Wires and air hoses rise through the hollow reducer at the foot of a robot arm. This piece keeps them off the reducer's spinning shaft. Heights are from the reducer's output face, upwards positive.

- Spinning parts: bore 36 mm, from -1 to -88 mm, with screw heads down to -92 mm, at up to 3,450 rpm. They must never be touched.
- The output face has a 44 mm hole. The column screwed onto it has a recess 56 mm across and 3 mm deep, then a 34 mm hole, chamfered 0.5 mm at its lower edge, that opens at +11 mm.
- The piece turns with the column and is held between the two.
- Inside: a loose, greased bundle about 16 mm across, which twists by ±170 degrees. It enters straight from below and leaves aslant at the top, where it must not chafe.
- 2,000 a year.

The bundle rubs on this piece all its life, so it is acetal, which slides well and stands grease. At 2,000 a year a mould pays, and the shape is a plain tube with a collar.

The collar is 54 mm across, so it bears 5 mm wide round the 44 mm hole. It is 2.85 mm thick in the 3 mm recess, so it is trapped without being crushed. Above it a 33.8 mm nose centres the sleeve in the column's hole.

The tail reaches down to -96 mm, 4 mm past the last spinning screw head. It tapers by 0.55 degrees a side, inside and out, so that the long core pin draws. The wall stays near 2 mm. The gap to the spinning bore grows from 1 mm at the top to 1.8 mm at its lower end, where the sleeve is free to sway. The bore is still 28 mm at its narrowest. At its upper mouth a radius of 1.3 mm leads from the bore to the top face, and the bundle leaves aslant over it. A plain flare to 32 mm, 3 mm long, would lean only 17 degrees and end in a sharp edge, on which the bundle would chafe. The nose's wall is 1.8 mm thick there and loses 0.4 mm to the chamfer outside, so 1.3 mm is about all that fits. Radii of 0.8 mm relieve the collar's roots.

CAD program (CadQuery, mm):

```python
"""A1 sleeve."""

import math
import cadquery as cq

SLEEVES = dict(A1=(34, 30, 54, 96, 11), A4=(20, 18, 33, 64, 10))  # outside, bore, collar, length behind and before the output face
SLEEVE_COLLAR = 2.85
SLEEVE_RECESS = 3
SLEEVE_DRAFT = 0.55
SLEEVE_ROOT = 0.8
SLEEVE_MOUTH = 1.3  # radius from the bore to the top face


def spun(*points):
    """A turned body from its half section (r, z)."""
    return cq.Workplane("XZ").polyline(points).close().revolve(360, (0, 0), (0, 1))


def a1_sleeve():
    """Lines the reducer's spinning bore. Its collar is shut in between the output and the link; its nose is centred in the link."""
    d, bore, collar, back, nose = SLEEVES["A1"]
    pilot, lean = d / 2 - 0.1, math.tan(math.radians(SLEEVE_DRAFT))
    outside = (
        spun((0, -back), (d / 2 - back * lean, -back), (d / 2, 0), (collar / 2, 0), (collar / 2, SLEEVE_COLLAR), (pilot, SLEEVE_COLLAR),
             (pilot, nose - 0.4), (pilot - 0.4, nose), (0, nose))
        .edges("%CIRCLE")
        .filter(lambda e: -0.1 < e.Center().z < SLEEVE_RECESS and e.radius() < collar / 2 - 1)
        .fillet(SLEEVE_ROOT)
    )
    hollow = spun((0, -back), (bore / 2 - back * lean, -back), (bore / 2 + nose * lean, nose), (0, nose))
    return outside.cut(hollow)


# the harness leaves aslant over the upper mouth
result = a1_sleeve().faces(">Z").edges(cq.selectors.RadiusNthSelector(0)).fillet(SLEEVE_MOUTH)
```
